This shaft carries one wheel of a small polar rover and takes its drive from a gearmotor. Twelve are needed a year. Distances run outward from the gearmotor's mounting face.

- Gearmotor shaft: 8 mm, ends at 24; 3 mm key from 8.5 to 22.5, its top 5.2 from the axis. It must carry no wheel load.
- The motor plate ends at 8.
- Two bearings, 12 x 28 x 8, at 27 to 35 and 51 to 59, with a loose spacer between their inner rings.
- A circlip just before 27 leaves 20 mm free.
- A loose seal sleeve, 12.1 bore, from 59 to 65.
- Wheel hub: 12 mm bore, 65 to 87, keyway for a 4 x 4 x 14 key; a washer and M5 screw close the stack.
- Loads: 6 N m peak; 105 N up at 76, from the ground; 30 N sideways at 138 mm radius.
- Sand, snow, -30 °C.

The wheel's load must stay out of the gearhead, so the shaft runs in its own two bearings and only borrows torque. Its 20 mm head has an 8.1 mm socket, loose on the motor's shaft, and a slot 3.02 mm wide for the key. At 6 N m the key presses with 6 / 0.0046 = 1,300 N on about 13 mm² of slot wall, or 100 MPa. Stainless 303 bears that, resists rust and turns well.

Behind the head a 16.8 mm step passes inside the circlip and forms the shoulder at 27. The 12.01 mm journal grips both inner rings. Beyond them the shaft drops to 11.98, so the hub slides on. It ends 0.5 mm inside the hub, which lets the M5 end screw clamp hub, sleeve, rings and spacer against the shoulder.

At the inner end of the hub's keyseat the bending is about 5 N m, some 40 MPa. The shaft is turned from both ends; the slot and keyseat are milled afterwards.

The model, in CadQuery:

```python
"""Wheel shaft. Carries the wheel in its own bearings; the gearhead's keyed shaft floats in its slotted head.

z runs outward from the head's open end, which lies 9.5 from the gearmotor's mounting face.
MOTOR_FACE, HOUSING_AT and SHAFT_AT count from the middle of the rover's axle.
"""

import cadquery as cq

PITCH = {2.5: 0.45, 3: 0.5, 4: 0.7, 5: 0.8, 6: 1, 8: 1.25}
LEAD = 0.5  # lead-in chamfer of seats and shaft ends
JOURNAL_PRESS = 0.01
SLIP = 0.02
TRACK = 500
KEY_W = 4
KEY_L = 14
KEY_SEAT = 3.5
KEY_PRESS = 0.02
GEAR_SHAFT = 8
GEAR_KEY = 3
MOTOR_FACE = 174
MOTOR_PLATE_T = 6
HOUSING_AT = MOTOR_FACE + MOTOR_PLATE_T
WHEEL_BEARING, WHEEL_BEARINGS_AT = (12, 28, 8), (21, 45)  # 6001, from HOUSING_AT
WHEEL_SEAT = WHEEL_BEARINGS_AT[1] + WHEEL_BEARING[2]
SLEEVE_D = 16.8
SHAFT_AT, SHAFT_HEAD_D, SHAFT_HEAD_L, SHAFT_L, SHAFT_SOCKET = HOUSING_AT + 3.5, 20, 16, 77, 15
SHAFT_SHOULDER, SHAFT_JOURNAL = HOUSING_AT + WHEEL_BEARINGS_AT[0] - SHAFT_AT, HOUSING_AT + WHEEL_SEAT - SHAFT_AT
SHAFT_SLOT, SHAFT_KEY = SHAFT_SOCKET - 1, TRACK / 2 - 1 - SHAFT_AT


def drilled_for(size, depth):
    """How deep the tap drill goes for a blind thread."""
    return depth + 2 * PITCH[size]


def shaft(*steps):
    """The outer profile of a stepped shaft from (diameter, from, to), with a lead-in on each free edge."""
    profile = []
    for k, (d, z0, z1) in enumerate(steps):
        before, after = steps[k - 1][0] if k else 0, steps[k + 1][0] if k + 1 < len(steps) else 0
        profile += [(d / 2 - LEAD, z0), (d / 2, z0 + LEAD)] if d > before + 2 * LEAD else [(d / 2, z0)]
        profile += [(d / 2, z1 - LEAD), (d / 2 - LEAD, z1)] if d > after + 2 * LEAD else [(d / 2, z1)]
    return profile


WHEEL_SHAFT = shaft((SHAFT_HEAD_D, 0, SHAFT_HEAD_L), (SLEEVE_D, SHAFT_HEAD_L, SHAFT_SHOULDER),
                    (WHEEL_BEARING[0] + JOURNAL_PRESS, SHAFT_SHOULDER, SHAFT_JOURNAL), (WHEEL_BEARING[0] - SLIP, SHAFT_JOURNAL + 2, SHAFT_L))

part = (
    cq.Workplane("XZ")
    .polyline([(0, 0), *WHEEL_SHAFT, (0, SHAFT_L)])
    .close()
    .revolve(360, (0, 0, 0), (0, 1, 0))
)

# socket for the gearhead's shaft
part = part.faces("<Z").workplane().hole(GEAR_SHAFT + 0.1, SHAFT_SOCKET)
part = part.faces("<Z").edges(cq.selectors.RadiusNthSelector(0)).chamfer(LEAD)

# M5 thread in the outer end
part = part.faces(">Z").workplane().hole(5, 12)
part = part.faces(">Z").workplane().hole(5 - PITCH[5], drilled_for(5, 12))

# slot for the gearhead's key, open toward +x
slot = cq.Workplane("YZ").slot2D(2 * SHAFT_SLOT, GEAR_KEY + SLIP, 90).extrude(SHAFT_HEAD_D)

# seat for the wheel's key, open toward +x
keyseat = (
    cq.Workplane("YZ", origin=(KEY_SEAT, 0, SHAFT_KEY))
    .slot2D(KEY_L + 0.2, KEY_W - KEY_PRESS, 90)
    .extrude(KEY_W)
)

result = part.cut(slot).cut(keyseat)
```
